A bracket is needed to tie the nut of a lead screw to the table above it, 500 a year. Take the screw's axis as datum, x along it, with x 0 under the table's two M3 screws at y ±5. The table offers a pocket 0.6 mm deep, its roof 14.6 mm above the axis, 31 mm wide with 3.3 mm corners, and reaching from x -4 to +6. Those screws enter 6.5 mm. The nut has a tail 10 mm across and 8 mm long, and a flange 22 mm across with flats 15 mm apart and M2.5 threads at y ±8.5. It must be able to find the screw's centre before it is tightened, but not turn. A channel 29 mm wide runs below, its floor 8 mm under the axis. The nut pushes and pulls with 45 N in use and 500 N when the motor stalls.

At a stall the bracket tries to tip off the table. The 500 N acts 14.6 mm below the seat, and the seat's nearer edge is 3.7 mm from the screws: 500 x 14.6 / 3.7 / 2 = 990 N in each M3, which they can carry. Threads 7.5 mm deep take them.

The body is aluminium, 8 mm thick and 24 mm wide, milled from flat bar and black anodised. The nut's seat and the top are cut in the same set-up, so they are square to each other. The lower end stops 7.5 mm under the axis, 0.5 mm above the channel's floor.

The bore is 10.6 mm and the screw holes 3.1 mm, which lets the nut float 0.3 mm each way. A ledge 2 mm long stands 0.3 mm over the flange's flat and keeps the nut from turning. It also lengthens the top to 10 mm, to fill the pocket.

The model, in CadQuery:

```python
"""Nut bracket. Origin: on the screw's axis, under the two screws of the carriage."""

import cadquery as cq

PITCH = {2: 0.4, 2.5: 0.45, 3: 0.5, 4: 0.7}  # metric coarse threads
LEAD_IN = 0.3  # chamfer of the top, the ledge's end and the bore's mouth
HEIGHT = 35
AXIS_Z = 15.5  # lead screw and motor
ROOF_T = 5.5
BRACKET_TAP = 3
BRACKET_SCREW_Y = 5
BRACKET_SEAT_H = 0.6
NUT_AF = 15
NUT_TAIL_D = 10
NUT_TAP, NUT_SCREW_Y = 2.5, 8.5
NUT_FLOAT = 0.3  # each way in the bracket, so that the nut centres on the screw before it is tightened
BRACKET_T, BRACKET_W, BRACKET_LOW, BRACKET_R, BRACKET_DEPTH = 8, 24, 7.5, 3, 7.5
LEDGE_L = 2  # clocks the nut by a flat of its flange
BRACKET_UP = HEIGHT - ROOF_T + BRACKET_SEAT_H - AXIS_Z


def drilled_depth(depth, pitch):
    """A tapping hole goes on under its thread."""
    return depth + 1.6 * pitch


def tapped(d, depth, pitch=None):
    """What a blind tapped hole takes away, from z = 0 down."""
    pitch = pitch or PITCH[d]
    thread = cq.Workplane("XY").circle(d / 2).extrude(-depth)
    drill = cq.Workplane("XY").circle((d - pitch) / 2).extrude(-drilled_depth(depth, pitch))
    return thread.union(drill)


BRACKET_HOLES = [(0, s * BRACKET_SCREW_Y) for s in (-1, 1)]
NUT_HOLES = [(s * NUT_SCREW_Y, 0) for s in (-1, 1)]
LEDGE_Z = NUT_AF / 2 + NUT_FLOAT
BRACKET_BORE, BRACKET_CLEAR = NUT_TAIL_D + 2 * NUT_FLOAT, NUT_TAP + 2 * NUT_FLOAT

seat = cq.Plane.named("YZ", origin=(BRACKET_T / 2, 0, 0))
ledge = (
    cq.Workplane(seat)
    .center(0, (BRACKET_UP + LEDGE_Z) / 2)
    .rect(BRACKET_W, BRACKET_UP - LEDGE_Z)
    .extrude(LEDGE_L)
)
bracket = (
    cq.Workplane(seat)
    .center(0, (BRACKET_UP - BRACKET_LOW) / 2)
    .rect(BRACKET_W, BRACKET_UP + BRACKET_LOW)
    .extrude(-BRACKET_T)
    .edges("|X and <Z")
    .fillet(BRACKET_R)
    .union(ledge)
    .edges("|Y and (>X or >Z)")
    .chamfer(LEAD_IN)
    .copyWorkplane(cq.Workplane(seat))
    .cskHole(BRACKET_BORE, BRACKET_BORE + 2 * LEAD_IN, 90)
    .pushPoints(NUT_HOLES)
    .hole(BRACKET_CLEAR)
)
for x, y in BRACKET_HOLES:
    bracket = bracket.cut(tapped(BRACKET_TAP, BRACKET_DEPTH).translate((x, y, BRACKET_UP)))

result = bracket
```
